- Guides the push button of a small vacuum release valve, and is the seat that the valve closes on.
- Housing: M6 x 0.75 thread, 9 mm deep, in a side face 9.5 mm high, on its middle. The mouth is recessed 6.4 mm across and 1.5 mm deep for a 4.8 x 1 mm O-ring round this part.
- Seat: 7.5 mm inside the face. A 2.4 x 1 mm O-ring on the button's stem is pressed against it from within by 5 N.
- Button: stem 2.47 mm, head 5.5 mm across, stroke 1.5 mm. Pressed, the head lands on this part, 1.5 mm outside the face. Air must still get in to a flat on the stem that leaves 0.9 mm² open.
- The valve goes in as a unit, so the tool has to pass over the button.
- 60 kPa below atmosphere inside, drawn through a 0.6 mm orifice; 500 a year.

Two things could spoil this valve: a seat that isn't square to the stem, and a pressed button that covers its own air inlet.

For the first, the seat, the M6 x 0.75 thread and the 2.5 mm guide bore are turned in one chucking. The seat is the flat inner end, 4.8 mm across inside its chamfer, enough for an O-ring about 4.5 mm over its outside.

For the second, a slot 1 mm wide and 0.7 mm deep crosses the outer face. Its two open ends give 1.4 mm², more than the 0.9 mm² along the stem. A 3.5 mm counterbore of the same depth leads the air round to the flat, whichever way the button has turned. It is tightest when the flat faces away from both ends of the slot: the air then passes two gaps of 0.515 x 0.7 mm beside the stem, 0.72 mm² together. That is less than the flat leaves open, but still 2.5 times the 0.28 mm² of the orifice that draws the vacuum, so the pressed button lets in more air than is drawn off.

The hexagon is 7 mm across flats, so a socket passes over the 5.5 mm head. The relief behind it, 4.8 mm across and 1.5 mm wide, is the groove for the outer O-ring, squeezed from 1 to 0.8 mm in the recess.

Aluminium 6061-T6 hexagon bar, black anodised.

CAD program (CadQuery, mm):

```python
"""Vent gland. Guides the button; its inner end is the valve's seat. Origin under the hexagon."""

import math

import cadquery as cq

LEAD_D = 4.76
RELIEF = {2: (1.4, 1.2), 2.5: (1.9, 0.8), 4: (2.9, 1.5), 5: (3.7, 1.5), 6: (4.8, 1.5), LEAD_D: (4.3, 1.5)}  # diameter, width
GLAND_HEX, GLAND_H = 7, 1.5  # a socket goes over the button on to its flats
GLAND_THREAD = 6
GLAND_L = 7.5
GLAND_SLOT_W, GLAND_SLOT_H, GLAND_MOUTH_D = 1, 0.7, 3.5
STEM_D = 2.5


def stud(d, length):
    """An outside thread with its relief and chamfer, down from the shoulder."""
    neck, width = RELIEF[d]
    piece = (
        cq.Workplane("XY", origin=(0, 0, -width))
        .circle(d / 2)
        .extrude(-(length - width))
        .faces("<Z")
        .edges()
        .chamfer((d - neck) / 2)
    )
    return piece.union(cq.Workplane("XY").circle(neck / 2).extrude(-width))


gland = (
    cq.Workplane("XY")
    .polygon(6, GLAND_HEX / math.cos(math.pi / 6))
    .extrude(GLAND_H)
    .union(stud(GLAND_THREAD, GLAND_L))
    # slot and counterbore let air in under the pressed button
    .faces(">Z")
    .workplane()
    .cboreHole(STEM_D, GLAND_MOUTH_D, GLAND_SLOT_H)
    .faces(">Z")
    .workplane()
    .rect(GLAND_SLOT_W, 2 * GLAND_HEX)
    .cutBlind(-GLAND_SLOT_H)
)

result = gland
```
